Solar regulators in a high-flying drone sit in air at -70 C, and a small heater on each circuit board must hold it above -25 C. The part wanted is the cover that keeps the warmth in. Each board measures 150 x 84 x 1.6 mm and has screw holes 70 mm to either side of its middle lengthwise and 37 mm crosswise. M3 x 25 screws go through cover and board into threaded posts below, which accept 5 mm of screw. The components need 17 mm of clear height.

Cable sockets fill the middle of both short ends, 21 mm inward and 20 mm to each side of the centre line, and must stay reachable with the cover on. Loads are only its own weight in gusts. With six on each aircraft, the yearly need is twelve.

Twelve covers a year don't pay for an injection mould, and bent sheet would leave gaps at the corners where warm air escapes. Sintered PA12 gives a closed shell in one piece, and nylon conducts little heat.

The cover follows the board's outline, 150 x 84 mm, and is open only toward the board. A bay of 23 x 44 mm is cut into each short end. The sockets thus stand outside the shell, and cables can be plugged in without opening it.

Walls and top are 1.2 mm, enough for a part that carries nothing. With a height of 19 mm, 17.8 mm stay clear inside. The height also suits the screw with a washer of 0.5 mm under its head: 25 - 0.5 - 19 - 1.6 leaves 3.9 mm of thread in the post.

Four pillars of 8 mm with 4.5 mm holes run the full height. They pass the screws' clamping force straight to the board, so the thin top isn't bent in. Each pillar merges with the corner walls beside it.

The holes are this wide because of the cold. PA12 shrinks by about 0.0001 of its length per degree, so between 20 C and -70 C each hole, 79 mm from the cover's middle, moves 0.7 mm inward, and the board's holes only 0.1 mm. The usual 3.4 mm hole would leave an M3 screw 0.2 mm to each side: the cover would drag the screws inward and strain the board. A 4.5 mm hole leaves 0.75 mm, more than the 0.6 mm by which the two differ. The screw's 5.5 mm head would find little rim to bear on, so each gets a washer of 7 x 0.5 mm, under which the cover can slide.

The part in OpenSCAD (millimetres):

```openscad
// Regulator box.

$fn = 96;

SIDES = [1, -1];  // either way from the board's middle
REGULATOR = [150, 84];
BOX_HEIGHT = 19;
BOX_WALL = 1.2;
REGULATOR_BAY = [23, 44];
BOARD_INSET = 5;
SCREW_HOLE = 4.5;  // for M3 with a washer of 7 x 0.5: in the cold the cover shrinks more than the board
CORNER_RADIUS = 3;
PILLAR_RADIUS = 4;
eps = 0.01;

module at_board_holes(size) {
    for (x = SIDES, y = SIDES)
        translate([x * (size.x / 2 - BOARD_INSET), y * (size.y / 2 - BOARD_INSET)])
            children();
}

module outline(size, bay) {
    difference() {
        offset(r = CORNER_RADIUS)
            square([size.x - 2 * CORNER_RADIUS, size.y - 2 * CORNER_RADIUS], center = true);
        // each bay is open at the board's end
        for (side = SIDES)
            translate([side * size.x / 2, 0])
                square([2 * bay.x, bay.y], center = true);
    }
}

difference() {
    union() {
        difference() {
            linear_extrude(BOX_HEIGHT)
                outline(REGULATOR, REGULATOR_BAY);
            translate([0, 0, -eps])
                linear_extrude(BOX_HEIGHT - BOX_WALL + eps)
                    offset(r = -BOX_WALL)
                        outline(REGULATOR, REGULATOR_BAY);
        }
        at_board_holes(REGULATOR)
            cylinder(r = PILLAR_RADIUS, h = BOX_HEIGHT);
    }
    at_board_holes(REGULATOR)
        translate([0, 0, -eps])
            cylinder(d = SCREW_HOLE, h = BOX_HEIGHT + 2 * eps);
}
```
